- Stub on which one wheel of a small carriage turns, inside a vacuum valve.
- Datum: the carriage's side face, z = 0, with z outward.
- Carriage: 304, with a 6 mm hole at least 9 mm deep that is open behind.
- On the stub, from the face outward: a 0.3 mm shim, then a ball bearing of 8 mm bore, 6 mm wide, whose inner ring is 11.5 mm across.
- The wheel's lip beside the bearing has a 17 mm opening.
- The case wall comes as close as z = 7.7 mm.
- Load: 550 N across the bearing; 1,100 N if only two of the four wheels bear.
- Baked at 150 °C. It must not work loose, and threadlocker is not wanted here.
- 1,600 a year.

There is no room outside for a nut or clip, so the stub is pressed in and keeps the bearing with a head of its own. It is turned from 17-4PH bar.

The seat is 6.025 mm in a 6 mm hole, and 8 mm long, so it ends inside the 9 mm of metal. At 150 °C the hole grows about 0.005 mm more than the stub, which leaves 0.020 mm of the nominal press.

The running part is 7.99 mm for the bearing's 8 mm bore and 6.35 mm long: shim, bearing and 0.05 mm of play. Its shoulder stops against the carriage and sets that play.

The head is 11 mm across, so it touches only the inner ring. At 1 mm thick it ends at z = 7.35 mm, short of the wall.

The load acts 3.3 mm from the face. At the root, 1,100 × 3.3 / (π × 6³ / 32) = 171 MPa in the worst case, and half that normally.

CAD program (CadQuery, mm):

```python
"""Axle."""

import cadquery as cq

LEAD_IN = 0.3
BEARING_BORE = 8
BEARING_T = 6
SHIM_T = 0.3
AXLE_SEAT_D, AXLE_PRESS, AXLE_SEAT_L, AXLE_PLAY, AXLE_HEAD_D, AXLE_HEAD_T = 6, 0.025, 8, 0.01, 11, 1
AXLE_RUN_L = SHIM_T + BEARING_T + 0.05


def barrel(d, z0, z1):
    """A cylinder along z."""
    return cq.Workplane("XY", origin=(0, 0, z0)).circle(d / 2).extrude(z1 - z0)


seat = barrel(AXLE_SEAT_D + AXLE_PRESS, -AXLE_SEAT_L, 0).faces("<Z").edges().chamfer(LEAD_IN)
run = barrel(BEARING_BORE - AXLE_PLAY, 0, AXLE_RUN_L).faces("<Z").edges().chamfer(LEAD_IN)
head = barrel(AXLE_HEAD_D, AXLE_RUN_L, AXLE_RUN_L + AXLE_HEAD_T)
axle = seat.union(run).union(head)

result = axle
```
